A white, waitress-shaped robot wears a blue accent on each side of its waist, like a fold of cloth. This is the left one.

- It lies on the painted ABS front half of the torso. That half is 97 mm wide from the middle and reaches x = 66 at 1,010 mm height, and 118 mm and x = 68 at 1,085 mm. The surface curves both ways. Here x runs forward from the middle of the drive axle, and heights count from the floor.
- The front half ends in a seam at x = -41 at 1,036 mm and x = -46 at 1,076 mm. Stay ahead of it.
- The torso's own forming tool opens forward.
- The accent must stand out visibly, with no fastener in sight, and its colour must survive daily wiping.
- No load beyond a passing hand.

600 of this side a year.

Formed as part of the torso, this raised patch on the flank would lock the torso in a tool that opens forward. So it is a separate piece, bonded on.

I mould it in blue ABS. The colour goes right through, so wiping cannot wear it off, and it needs no masking or second paint.

The inner face copies the torso's curved surface with 0.15 mm for adhesive, and the outer face runs parallel to it. At 2 mm thick it casts a clear edge but does not catch a sleeve.

The outline is a soft, leaning shape, roughly 90 mm long and 55 mm high, with corner radii from 4 to 60 mm. It stays just ahead of the seam. Its edge has at least 0.45 degrees of draft, in line with a mould that opens sideways. The least is on the upper edge, toward the front; on a wall some 3 mm deep that is enough.

CAD program (build123d, mm):

```python
"""Left waist pad, in its place on the robot: x is the height over the floor, y is the brief's x (forward), and z runs from the robot's middle out to its left."""

import functools
import math
from bisect import bisect
from itertools import accumulate
from build123d import *

BOND = 0.15  # glue line between shells
DRAFT, MOULD_DRAFT = 2.5, 0.6
LEAN = 7  # the body's seam leans back from hem to neck
SEAM_X = 86  # where that seam meets the floor
FIGURE = [
    (-70, -262, 266, 245, 3.5, 1.85, 2, 0),
    (120, -260, 266, 246, 3.35, 1.85, 2, 0),
    (300, -246, 255, 243, 3, 1.85, 2, 0),
    (450, -224, 234, 226, 2.7, 1.9, 2, 0),
    (600, -196, 200, 195, 2.5, 2, 2, 0),
    (750, -152, 153, 152, 2.35, 2.1, 2, 0),
    (860, -110, 100, 116, 2.25, 2.2, 2, 0),
    (945, -81, 70, 93, 2.1, 2.3, 2, 0),
    (1010, -84, 66, 97, 2.2, 2.1, 1.9, 18),
    (1085, -114, 68, 118, 2.4, 1.8, 1.6, 44),
    (1175, -147, 68, 131, 2.6, 1.7, 1.4, 62),
    (1235, -149, 31, 133, 2.8, 2, 1.6, 50),
    (1262, -142, 3, 102, 2.7, 2, 1.9, 25),
    (1287, -127, -26, 53, 2.5, 2, 2, 0),
    (1302, -103, -45, 29, 2, 2, 2, 0),
]
WAIST_PAD, WAIST_PAD_T = [(-43, 1076, 14), (12, 1043, 60), (58, 1040, 4), (40, 1005, 25), (-15, 1003, 45), (-40, 1036, 30)], 2
NECK_Z = 1310
SIDES = (1, -1)
UP, DOWN = (0, 0, 1), (0, 0, -1)


def sin(degrees):
    return math.sin(math.radians(degrees))


def cos(degrees):
    return math.cos(math.radians(degrees))


def tan(degrees):
    return math.tan(math.radians(degrees))


def seam_x(z):
    return SEAM_X - z * tan(LEAN)


BODY = {s: Plane((SEAM_X, 0, 0), x_dir=(-sin(LEAN), 0, cos(LEAN)), z_dir=(s * cos(LEAN), 0, s * sin(LEAN))) for s in SIDES}
FLANK = {s: Plane((0, 0, 0), x_dir=UP, z_dir=(0, s, 0)) for s in SIDES}


def seen_from(half, plane):
    """A plane of the robot in the coordinates of a formed half."""
    return Plane(half.location.inverse() * plane.location)


def eased(rows, count):
    """Rows at even steps, on curves that pass through the given ones and never overshoot them."""
    steps = [math.hypot(b[0] - a[0], max(abs(v - u) for u, v in zip(a[1:4], b[1:4]))) for a, b in zip(rows, rows[1:])]
    rates = [[(v - u) / h for u, v in zip(a, b)] for a, b, h in zip(rows, rows[1:], steps)]
    slopes = [rates[0], *([2 * p * q / (p + q) if p * q > 0 else 0 for p, q in zip(a, b)] for a, b in zip(rates, rates[1:])), rates[-1]]
    run, out = [0, *accumulate(steps)], []
    for i in range(count):
        s = run[-1] * i / (count - 1)
        k = min(bisect(run, s), len(steps)) - 1
        t, h = (s - run[k]) / steps[k], steps[k]
        out.append([(1 + 2 * t) * (1 - t) ** 2 * a + t * (1 - t) ** 2 * h * p + t * t * (3 - 2 * t) * b + t * t * (t - 1) * h * q for a, b, p, q in zip(rows[k], rows[k + 1], slopes[k], slopes[k + 1])])
    return out


def arch(a, b, rise, flank=2, crown=2, flat=0, count=10, more_draft=0):
    """Points of half a section from a over its crown to b, with draft. 2 is an ellipse, more is fuller."""
    half, high = (a - b).length / 2, rise.length
    lean = min((tan(DRAFT) + more_draft) * high, 0.35 * half)
    fine = [(flat + (half - flat - lean * (r := sin(k / 2) ** (2 / flank))) * abs(cos(k / 2)) ** (2 / crown), high * r) for k in range(181)] + [(-0.001, high)]
    run, quarter = [0, *accumulate(math.dist(p, q) for p, q in zip(fine, fine[1:]))], []
    for k in range(count):
        i = bisect(run, s := run[-1] * k / count) - 1
        quarter.append([u + (v - u) * (s - run[i]) / (run[i + 1] - run[i]) for u, v in zip(fine[i], fine[i + 1])])
    return [(a + b) / 2 + (a - b) * (y / half / 2) + rise * (h / high) for y, h in [*quarter, (0, high), *((-y, h) for y, h in quarter[::-1])]]


def lofted(arches, inset, past):
    """The solid under a row of arches, inset from them all round; it reaches past the seam by past."""
    wires, last = [], len(arches) - 1
    for i, row in enumerate(arches):
        before, after, points = arches[max(i - 1, 0)], arches[min(i + 1, last)], []
        for j, p in enumerate(row):
            across = row[j + 1] - row[j - 1] if 0 < j < len(row) - 1 else Vector(DOWN if j else UP)
            points.append(p - (after[j] - before[j]).cross(across).normalized() * inset)
        rise = row[len(row) // 2] - (row[0] + row[-1]) / 2
        if i in (0, last):  # both ends are flat
            square = rise.cross(row[0] - row[-1]).normalized()
            end = row[0] + square * (-inset if i else inset)
            points = [p - (b - a) * ((p - end).dot(square) / (b - a).dot(square)) for p, a, b in zip(points, before, after)]
        below = rise * (-past / rise.Z)
        wires.append(Wire([Edge.make_spline([points[0] + below, *points[1:-1], points[-1] + below], parameters=list(range(len(points))))]))
    skin = Shell.make_loft(wires).face()
    *rims, start, end = skin.edges().sort_by(lambda e: (e @ 0.5).Z)
    chords = [Edge.make_line(e @ 0, e @ 1) for e in (start, end)]
    return Solid(Shell([skin, *(Face(Wire(edges)) for edges in (rims + chords, [start, chords[0]], [end, chords[1]]))]))


@functools.cache
def figure(side, z0, z1, inset, past=0):
    """The front or rear half of the body between two heights."""
    rows, arches = eased(FIGURE, 97), []
    for k in [*range(0, 44, 4), *range(44, 52, 2), *range(52, len(rows))]:
        (z, back, front, w, full_back, flank, crown, flat), below, above = rows[k], rows[max(k - 1, 0)], rows[min(k + 1, len(rows) - 1)]
        if z0 <= z <= z1:
            overhang = max(0, side * (above[3] - below[3]) / (above[0] - below[0])) * tan(LEAN)  # the pull isn't level
            high, shape = (front - seam_x(z), (flank, crown, flat)) if side > 0 else (seam_x(z) - back, (full_back,))
            rise = Vector(-side * high * sin(LEAN), 0, high * cos(LEAN))
            arches.append(arch(Vector(z / cos(LEAN), -w), Vector(z / cos(LEAN), w), rise, *shape, count=12, more_draft=overhang))
    return lofted(arches, inset, past)


def torso_body(side, depth, past=0):
    return figure(side, 830, NECK_Z, depth, past)


def rounded(points):
    """A face through corners (x, y) or (x, y, radius)."""
    clockwise = sum(p[0] * q[1] - p[1] * q[0] for p, q in zip(points, points[1:] + points[:1])) < 0
    face = Face(Wire.make_polygon([p[:2] for p in points[:: -1 if clockwise else 1]]))
    for p in points:
        if len(p) > 2:
            face = face.fillet_2d(p[2], [face.vertices().sort_by_distance((*p[:2], 0))[0]])
    return face


def drafted(outline, window=None):
    """All that lies over an outline and round a window, with a mould's draft."""
    high = 170
    with BuildPart() as prism:
        for face, way, mode in ((outline, -1, Mode.ADD), (window, 1, Mode.SUBTRACT))[: 2 if window else 1]:
            rim, middle = face.outer_wire(), face.center()
            top = rim.scale(1 + way * high * tan(MOULD_DRAFT) / rim.distance_to(middle), about=middle)
            add(Solid.make_loft([rim, Pos(0, 0, high) * top], ruled=True), mode=mode)
    return prism.part


def flank(side, above):
    """The torso's front, grown by above, seen from the left (1) or right (-1)."""
    return seen_from(FLANK[side], BODY[1]).location * torso_body(1, -above)


def waist_pad_prism(side):
    return drafted(rounded([(z, side * x, r) for x, z, r in WAIST_PAD]))


with BuildPart() as pad:  # moulded apart from the torso, whose tool it would lock
    add(waist_pad_prism(1))
    add(flank(1, BOND + WAIST_PAD_T), mode=Mode.INTERSECT)
    add(flank(1, BOND), mode=Mode.SUBTRACT)

result = pad.part
```
